We need the plate that closes the arm clamp of a racing quadcopter and carries its circuit boards. All positions are from the frame's centre, x forward.

- Below: four arm roots, pressed against its underside.
- At (±23.2, ±17.5): posts of 5 mm diameter stand on it, pulled down by M3 screws from below with 830 N each. Their feet must keep their height over the underside within 0.03 mm, whatever the sheet's thickness.
- At (±15.25, ±15.25): M3 screws from below end in bought steel press nuts, 4.4 mm over the knurl, with a 1.4 mm shank.
- At (±10, ±10): M2 board screws.
- Two upright camera plates pass it at y = ±9.7 to ±11.2, from x = 22.6 forward.

A 50 N hand on one arm's tip brings 3,070 N mm to the outer screw, and this plate takes most of it. It flies, so grams matter. Quantity: 2,000 a year.

Two demands point to metal: the arm's moment, and press nuts that must bite. Aluminium 6061-T6 sheet, 1.5 mm thick, lets the 4.4 mm knurl cut its own grooves in a 4.2 mm hole. The hole's edge is broken by only 0.1 mm, so the nut's flange keeps its bearing face.

The plate is drilled and routed in one set-up, then anodised. Each post stands in a 5.2 mm seat, faced 0.1 mm deep to a set height over the underside, which takes the sheet's tolerance out of the stack.

The outline is an H. Deep notches at front and rear save weight, and the front one lets the camera plates through. An X-shaped window lightens the centre and leaves at least 4 mm of web to the notch. I estimate 95 MPa beside the window at the full hand load, against a yield of 275 MPa; a test should confirm it.

The model, in FreeCAD:

```python
"""Middle plate."""

import FreeCAD as App
import Part
from FreeCAD import Vector
import math

PLATE_T = 1.5
M3_HOLE, M2_HOLE = 3.2, 2.2
NUT_SEAT, SEAT_EDGE = 4.2, 0.1  # the edge is only broken, so that the nut's flange keeps its bearing face
POST_X, POST_Y = 23.2, 17.5
NUT_PITCH = 30.5
BOARD_PITCH = 20  # 20 x 20 M2 flight controller standard
POST_SEAT_D, POST_SEAT_DEPTH = 5.2, 0.1  # faced to a height over the middle plate's underside, so that the sheet's +-0.1 doesn't reach the top plate
WAIST_Y = 15.5
FLANK = [(5.6, WAIST_Y, 30), (11.8, 17.4, 3), (14.2, 19.8, 4)]
LUG = [(17.6, 19.9, 5), (POST_X, 21.6, 5)]
LUG_TIP = (29.7, 18, 0.7)
NOTCH_X = 13.3  # the floor of the notch between two arms, at the front and at the rear
NOTCH = (NOTCH_X, 6.8, 10)
LUG_INNER = (25.4, 13.1, 10)
CROSS_WAIST = (0, 1.6, 1.5)
CROSS_SPOKE = [(2.8, 0.7, 0.5), (9.2, 4.3, 0.6), (8.6, 5.6, 0.6), (2.4, 3.3, 2)]


def flip_x(corners):
    """The corners that carry an outline on beyond the Y axis."""
    return [(-x, y, r) for x, y, r in reversed(corners) if x]


def flip_y(corners):
    """The corners that carry an outline on beyond the X axis."""
    return [(x, -y, r) for x, y, r in reversed(corners) if y]


def both_sides(half):
    return half + flip_y(half)


CROSS = both_sides([*CROSS_SPOKE, CROSS_WAIST, *flip_x(CROSS_SPOKE)])


def rounded(corners):
    """The face inside a closed outline of (x, y, corner radius)."""
    points = [Vector(x, y, 0) for x, y, r in corners]
    arcs = []
    for i, (x, y, r) in enumerate(corners):
        corner = points[i]
        to_last = (points[i - 1] - corner).normalize()
        to_next = (points(i + 1) if callable(points) else points[(i + 1) % len(points)]) - corner
        to_next.normalize()
        half_angle = to_last.getAngle(to_next) / 2
        inward = (to_last + to_next).normalize()
        setback = r / math.tan(half_angle)
        arcs.append((
            corner + to_last * setback,
            corner + inward * (r / math.sin(half_angle) - r),
            corner + to_next * setback,
        ))
    edges = []
    for i, (start, middle, end) in enumerate(arcs):
        edges.append(Part.Arc(start, middle, end).toShape())
        edges.append(Part.LineSegment(end, arcs[(i + 1) % len(arcs)][0]).toShape())
    return Part.Face(Part.Wire(edges))


def grid(x_pitch, y_pitch, z=0):
    return [Vector(x, y, z) for x in (-x_pitch / 2, x_pitch / 2) for y in (-y_pitch / 2, y_pitch / 2)]


quarter = [NOTCH, LUG_INNER, LUG_TIP, *reversed(FLANK + LUG)]
plate = rounded(both_sides(quarter + flip_x(quarter))).extrude(Vector(0, 0, PLATE_T))
plate = plate.cut(rounded(CROSS).extrude(Vector(0, 0, PLATE_T)))

holes = []
for p in grid(2 * POST_X, 2 * POST_Y):
    holes.append(Part.makeCylinder(M3_HOLE / 2, PLATE_T, p))
for p in grid(2 * POST_X, 2 * POST_Y, PLATE_T - POST_SEAT_DEPTH):
    holes.append(Part.makeCylinder(POST_SEAT_D / 2, POST_SEAT_DEPTH, p))
for p in grid(BOARD_PITCH, BOARD_PITCH):
    holes.append(Part.makeCylinder(M2_HOLE / 2, PLATE_T, p))
for p in grid(NUT_PITCH, NUT_PITCH):
    holes.append(Part.makeCylinder(NUT_SEAT / 2, PLATE_T - SEAT_EDGE, p))
for p in grid(NUT_PITCH, NUT_PITCH, PLATE_T - SEAT_EDGE):
    holes.append(Part.makeCone(NUT_SEAT / 2, NUT_SEAT / 2 + SEAT_EDGE, SEAT_EDGE, p))

result = plate.cut(holes)
Part.show(result)
```
